Design the lump screen for the hopper of a salt spreader. It lies inside on a ledge and is lifted out for cleaning.

- The ledge surrounds an opening of 423 x 231 mm. Its flat is 238.6 mm wide between the side walls, which lean outward from it, with corners of about 36 mm radius. Bolt washers limit the length to 442 mm.
- It must pass rock salt with grains up to 6.3 mm without bridging, and stop lumps that would block the two 28 mm square outlets below.
- Up to 238 mm of salt at 1.1 kg/L can stand on it with nothing underneath.
- Used down to -15 °C, wet with brine, and filled by tipping in whole bags.
- 20,000 a year.

The usual rule against bridging is a hole about six of the largest grains wide, which here is 38 mm, but a lump must be stopped before it reaches a 28 mm outlet. The outlet decides, and leaves the cells only four grains wide, so the coarsest salt may still bridge. The grid has 15 x 8 cells, 25.2 x 25.8 mm at the top.

The cells widen to 26.1 x 26.6 mm at the underside, so a grain that enters cannot wedge further down. The same 2° taper lets the moulding leave its tool. It is PP, which brine does not attack, in an impact copolymer grade, as plain PP turns brittle near 0 °C.

The bars are 12 mm deep and 2.8 mm thick at their lower edge. The salt presses with 2.6 kPa, so a bar spanning the 231 mm opening sees about 6.5 MPa. It sags about 5 mm, which does no harm here.

At 436 x 238 mm on its underside, the screen laps the ledge by 6.4 mm at the ends and 3.4 mm at the sides. The hopper's walls and the washers keep it in place, so it needs no fastening. Flow with the coarsest salt and with damp salt still has to be tried.

The part in CadQuery (millimetres):

```python
"""Screen."""

import cadquery as cq

SCREEN_L, SCREEN_W, SCREEN_H, SCREEN_BAR, SCREEN_CELLS = 436, 238, 12, 2.8, (15, 8)  # at its underside; the cells are 25 on top, four grains of rock salt and less than a port, and widen downward

nx, ny = SCREEN_CELLS
px, py = (SCREEN_L - SCREEN_BAR) / nx, (SCREEN_W - SCREEN_BAR) / ny
cells = (
    cq.Workplane("XY")
    .rarray(px, py, nx, ny)
    .rect(px - SCREEN_BAR, py - SCREEN_BAR)
    .extrude(SCREEN_H, taper=2, combine=False)
)
outline = cq.Sketch().rect(SCREEN_L, SCREEN_W).vertices().fillet(4).reset()
screen = (
    cq.Workplane("XY")
    .placeSketch(outline)
    .extrude(SCREEN_H, taper=-2)
    .cut(cells)
)

result = screen
```
